Between two links of a robot arm is a 1 mm gap that must keep out dust and splashes to IP54 while one link turns against the other at up to 180°/s. The datum is the end face of the first link. In that face is a recess, 78 mm in diameter and 1.5 mm deep, cut round the mouth of the link's 74 mm bore. In it stands the joint's bearing ring, 70 mm in diameter, still with the link. The second link offers a flat machined face, 1 mm away, from 73 to 80 mm in diameter, or to 86 mm at the base joint. Coolant mist is present, and drag must stay low because the arm senses contact from its motor current. Three joints an arm make 900 rings a year.

Only 4 mm of radial room is left beside the bearing ring, and nothing there turns for a shaft seal to run on, so the ring seals on the flat face instead. It is moulded in NBR, which stands coolant mist.

Its heel fills the recess. At 78.3 mm outside it is squeezed by 0.15 mm all round, which holds it without glue while the joint is put together. The hold is light, as the bearing ring is 2 mm away and nothing backs the heel from inside; in use the bent lip presses it into the recess.

From the heel a lip slopes outward across the gap. It is about 0.9 mm thick, and drawn free it reaches 0.25 mm past the running face, so assembly bends it back by that much. The light, greased contact keeps drag down and follows small errors in the gap. The lip touches at 78.8 mm diameter, at least 0.6 mm inside the edge of the flat face, where it slides at 0.0394 × 3.14 = 0.12 m/s.

CAD program (build123d, mm):

```python
"""Large gap ring. The first link's end face is at z = 9.5, with its recess toward +z; the lip points to -z, where the running face is at z = 8.5."""

import math
from build123d import *

SHOULDER_HEIGHT, UPPER_ARM, FOREARM, WRIST_OFFSET, WRIST_LENGTH = 122, 316, 248, 106, 140
LEAN, DROOP, WRIST_RISE = 38, 30, 12  # upper arm from upright, forearm below level, J5 above level
BARREL = 81  # outside diameter of the large housings
WRIST = 55
GAP = 1
LIP_PRESS = 0.25
BOND = 0.06
J1_FACE = 25.5
TURRET_LEG = 50
J4_MOUTH = 42
J5_MOUTH = 76
J6_MOUTH = 49.5


class Large:
    """Cartridge of J1 to J3. z runs from the output face to the board"""
    name, skin, body, nose, bore_to = "Large", BARREL, 74, 9.5, 84
    flange, flange_t, out_circle, out_count, out_screw, dowel, dowel_at = 72, 8.5, 46, 8, 5, 4, 23
    radial_z, radial_count, radial_start, radial_screw = 4.25, 12, 7.5, (3, 10)
    race_bore, race_split, race_from, race_to = 16, 44, 9.5, 21
    gear, pitch, spline_from, spline_to, lip = 70, 50.8, 42.3, 49.8, 3.5
    gear_circle, gear_count, gear_screw, gear_seat, access = 62, 12, (3, 40), 15, 6
    boss, boss_to, cup_circle, cup_count, cup_screw, cup_room = 32, 25.6, 24, 8, (5, 25), 54
    hub, hub_from, tube, tube_bore, shaft_bore, oring = 28, 37.5, 15, 12.5, 16.5, (53, 1)
    seat, bearing, front_bearing, rear_bearing, wall_to = 21, (25, 32, 4), 51.6, 76.7, 55.6
    stator, air_gap, rotor_bore, stack_from, stack, overhang, slots = 60, 43, 33, 58.5, 14, 4, 18
    pilot, plate_hub, plate_from, plate_step, housing_to, plate_to = 71.5, 38, 77.3, 78.8, 78.5, 84
    plate_circle, plate_angles, plate_screw, plate_sink = 66, [22.5 + 45 * k for k in range(8)], (3, 10), 3.2
    brake, brake_to, brake_circle, brake_screw, brake_seat = 46, 94.5, 40, (2.5, 12), 91.5
    ring_from, ring_to, output_ring, motor_ring = 91.5, 96.7, 27.4, 39
    post_circle, post_angles, post_screw, post_stud, board, board_z = 52, (0, 90, 180, 270), 2.5, 5, 68, 99
    lead, lead_hole, brake_lead, motor_wire, brake_wire, thermistor_wire = (26, 20), 5, (26, 160), 62, 34, 60
    plate, seal_seat, bundle, band_z, anchor_tie = 73.8, (2, 1.5), 3.1, 4.25, 13


class Small:
    """Cartridge of J4 to J6, with the same words"""
    name, skin, body, nose, bore_to = "Small", WRIST, 50, 31.5, 64
    flange, flange_t, out_circle, out_count, out_screw, dowel, dowel_at = 50, 5, 37, 4, 4, 4, 16
    radial_z, radial_count, radial_start, radial_screw = 40.5, 8, 0, (2.5, 6)
    race_bore, race_split, race_from, race_to = 11, 32, 8.4, 13
    gear, pitch, spline_from, spline_to, lip = 50, 35.6, 31.5, 37.5, 0
    race, race_spigot, spline_spigot = 50.2, 1.2, 2  # bearing and toothed ring are centred by spigots in the gear housing's bore
    gear_circle, gear_count, gear_screw, gear_seat, access = 44, 8, (3, 35), 8.4, 6.35
    boss, boss_to, cup_circle, cup_count, cup_screw, cup_room = 23, 16.4, 17, 6, (4, 16), 38
    hub, hub_from, tube, tube_bore, shaft_bore, oring = 18, 27.7, 9, 7, 10, (37, 0.6)
    seat, bearing, front_bearing, rear_bearing, wall_to = 13, (15, 21, 4), 38.8, 58.2, 42
    stator, air_gap, rotor_bore, stack_from, stack, overhang, slots = 38, 25, 17, 46, 10, 3.3, 12
    pilot, plate_hub, plate_from, plate_step, housing_to, plate_to = 38 + BOND, 23.6, 60.1, 61, 61, 64
    plate_circle, plate_angles, plate_screw, plate_sink = 42, (0, 75, 180, 285), (2, 8), 0  # uneven: the heads key the cartridge in its link, and leave the standoffs room to turn
    brake, brake_to, brake_circle, brake_screw, brake_seat = 30, 72.7, 26, (2, 10), 70.5
    ring_from, ring_to, output_ring, motor_ring = 70.5, 74.7, 17, 27
    post_circle, post_angles, post_screw, post_stud, board, board_z = 34.4, (90, 210, 330), 2, 3.5, 41, 77
    lead, lead_hole, brake_lead, motor_wire, brake_wire, thermistor_wire = (16.4, 30), 3.5, (17.5, 150), 48, 28, 44
    plate, seal_seat, bundle, band_z, anchor_tie = 45.8, (1.2, 1.2), 2.9, 39.75, 6.5


def sin(degrees):
    return math.sin(math.radians(degrees))


def cos(degrees):
    return math.cos(math.radians(degrees))


def frame(origin, x, z):
    return Location(Plane(origin, x, z))


X, Z = Vector(1, 0, 0), Vector(0, 0, 1)
ALONG_ARM, ALONG_FOREARM, ALONG_J5 = Vector(0, sin(LEAN), cos(LEAN)), Vector(0, -cos(DROOP), -sin(DROOP)), Vector(0, -cos(WRIST_RISE), sin(WRIST_RISE))
SHOULDER = Z * SHOULDER_HEIGHT
ELBOW = SHOULDER + ALONG_ARM * UPPER_ARM
WRIST_ROOT = ELBOW + ALONG_FOREARM * FOREARM
WRIST_CORNER = WRIST_ROOT - X * WRIST_OFFSET
HAND = WRIST_CORNER + ALONG_J5 * WRIST_LENGTH
J2_FACE, J6_FACE = TURRET_LEG - Large.flange_t, J6_MOUTH + Small.nose
J1 = frame(Z * J1_FACE, X, Z)
J2 = frame(SHOULDER - X * J2_FACE, ALONG_ARM, -X)
J3 = frame(ELBOW - X * J2_FACE, -ALONG_ARM, -X)
J4 = frame(WRIST_ROOT - X * (J4_MOUTH + GAP - Small.nose), ALONG_FOREARM, -X) * Rot(0, 0, 90)
J5 = frame(WRIST_CORNER + ALONG_J5 * (J5_MOUTH + Small.nose), X, -ALONG_J5) * Rot(0, 0, 90)
J6 = frame(HAND - X * J6_FACE, -ALONG_J5, X)
Large.joints, Small.joints = (J1, J2, J3), (J4, J5, J6)


def drill(patterns):
    for holes in patterns:
        add([place * holes.tool() for place in holes.places], mode=Mode.SUBTRACT)


def chamfered(points):
    """Corners (r, z); a third number is the chamfer there."""
    out = []
    for before, here, after in zip(points[-1:] + points[:-1], points, points[1:] + points[:1]):
        for other in (before, after) if len(here) > 2 else ():
            share = here[2] / math.dist(here[:2], other[:2])
            out.append((here[0] + (other[0] - here[0]) * share, here[1] + (other[1] - here[1]) * share))
        if len(here) == 2:
            out.append(here)
    return out


def half_section(points):
    return Face(Wire.make_polygon([(r, 0, z) for r, z in chamfered(points)]))


def gap_ring_profile(j):
    """A face seal: its heel is squeezed into the mouth of one link, and its greased lip runs on the faced mouth of the next."""
    bore, heel, back, tip, z = j.body / 2 + 0.05, j.body / 2 + j.seal_seat[0] + 0.15, j.nose + j.seal_seat[1], j.body / 2 + j.seal_seat[0] + 0.4, j.nose - GAP - LIP_PRESS
    return [(bore, j.nose - 0.5), (tip, z), (tip + 0.3, z + 0.85), (bore + 1, j.nose + 0.1), (heel, j.nose + 0.1), (heel, back, 0.3), (bore, back)]


profile = gap_ring_profile(Large)
holes = ()
milled = ()

with BuildPart() as piece:
    revolve(half_section(profile), Axis.Z)
    drill(holes)
    for cut in milled:
        add(cut, mode=Mode.SUBTRACT)

result = piece.part
```
